- The last piece of a robot arm: it joins the wrist reducer's output to whatever tool a customer fits, again and again.
- Tool side: ISO 9409-1-50-4-M6, with a 63 mm rim, a 31.5 mm recess, four M6 on a 50 mm circle and a 6 mm pin hole on the same circle.
- Reducer side: a 52 mm output rim with eight M4 threads, 7 mm deep, on a 42 mm circle, and a 4 mm dowel hole 21 mm from the axis, opposite the tool's pin and midway between two of the threads.
- The tool face lies 15 mm in front of the output's face. The fixed housing ends 4 mm behind that face.
- Load: 20 kg tools; peaks of 96 N m bending and 44 N m about the axis.
- A 4 mm gauge pin must find the joint's zero from the side, 4 mm in front of the output's face and 90° anticlockwise from the tool's pin, as seen from the tool.
- 800 a year.

Tools are changed often, so the M6 threads go into steel. C45 is turned, drilled and reamed, then blackened to keep the fits.

A 3 mm deep rim of 52 mm bore centres the flange on the output and stays 1 mm off the fixed housing. A dowel sets its angle.

The eight M4 screws enter from the tool side. At 96 N m the most loaded one sees 4 × 96 / (8 × 0.042) = 1.1 kN, well within an M4's preload. Their heads sit in 7.5 mm counterbores, 5 mm deep, 1 mm below the tool face. Set at 22.5° to the tool's holes, they leave 3 mm of metal to the M6 threads and the pin hole.

The M6 threads are 9 mm deep, 1.5 diameters. Behind the 63 mm rim the body is 66 mm across and holds the gauge hole. A 20 mm bore lightens the middle.

CAD program (CadQuery, mm):

```python
"""Tool flange. z = 0 is the wrist centre, 95 mm behind the face of the reducer's output; the tool side looks toward +z."""

import math
import cadquery as cq

HAND = 110  # wrist centre to the tool flange
GRIP = 0.02  # added to a journal, or taken off a seat, that is pressed; half of it for most bearing rings
DOWELS = {4: 12, 6: 16, 10: 20}  # diamond pins, the length for each diameter; the round half is pressed in
METRIC = {4: (0.7, 3.3, 4.5), 6: (1, 5, 6.6)}  # pitch, core, clear
POINT = 0.5 / math.tan(math.radians(70))  # length of a 140 degree drill point, per mm of diameter


def circle_of(count, pcd, first=0):
    angles = [math.radians(first + 360 * k / count) for k in range(count)]
    return [(pcd / 2 * math.cos(a), pcd / 2 * math.sin(a)) for a in angles]


def drilled(profile, core):
    """A pointed tool that goes down from the origin; profile holds (diameter, z) points."""
    tip = (0, profile[-1][1] - POINT * core)
    points = [(0, 0), *[(d / 2, z) for d, z in profile], tip]
    return cq.Workplane("XZ").polyline(points).close().revolve(360, (0, 0), (0, 1))


def reamed(d, depth):
    """The drill goes 1 mm deeper than the reamer."""
    return drilled([(d, 0), (d, -depth - 1)], d)


def tapped(d, depth):
    """A tap needs three pitches of room below it."""
    pitch, core, _ = METRIC[d]
    return drilled([(d, 0), (d, -depth), (core, -depth), (core, -depth - 3 * pitch)], core)


J6_SEAT = 74
J6_OUT, J6_OUT_D = 21, 52
J6_OUT_HOLES = circle_of(8, 42, 22.5)
J6_DOWEL, J6_DOWEL_D = (-21, 0), 4
J6_FACE, FLANGE_HOLES, FLANGE_DOWEL, FLANGE_PILOT = J6_SEAT + J6_OUT, circle_of(4, 50, 45), (25, 0), 31.5
FLANGE_SCREW_SEAT = HAND - 5

low, step = J6_FACE - 3, HAND - 6
rim, neck, seat, pilot, bore = 66 / 2, 63 / 2, J6_OUT_D / 2, FLANGE_PILOT / 2, 20 / 2
c = 0.5  # chamfers

part = (
    cq.Workplane("XZ")
    .polyline([
        (seat + c, low), (rim - c, low), (rim, low + c),
        (rim, step - c), (rim - c, step), (neck, step),
        (neck, HAND - c), (neck - c, HAND),
        (pilot + c, HAND), (pilot, HAND - c), (pilot, step),
        (bore, step), (bore, J6_FACE),
        (seat, J6_FACE), (seat, low + c),
    ])
    .close()
    .revolve(360, (0, 0), (0, 1))
)

# Screw holes and counterbores
_, _, clear = METRIC[4]
part = (
    part.copyWorkplane(cq.Workplane("XY", origin=(0, 0, HAND)))
    .pushPoints(J6_OUT_HOLES)
    .cboreHole(clear, 7.5, HAND - FLANGE_SCREW_SEAT)
)

# Tool threads
for x, y in FLANGE_HOLES:
    part = part.cut(tapped(6, 9).translate((x, y, HAND)))

# Dowel hole
part = part.cut(reamed(6, 7).translate((*FLANGE_DOWEL, HAND)))

# Output dowel hole: the dowel clocks the flange on its reducer's output
output_dowel = reamed(J6_DOWEL_D - GRIP, DOWELS[J6_DOWEL_D] / 2).rotate((0, 0, 0), (1, 0, 0), 180)
part = part.cut(output_dowel.translate((*J6_DOWEL, J6_FACE)))

# Zero hole: takes a pin of the setting gauge when the joint stands at zero
zero_hole = reamed(4, 5).rotate((0, 0, 0), (1, 0, 0), -90)
part = part.cut(zero_hole.translate((0, rim, J6_FACE + 4)))

result = part
```
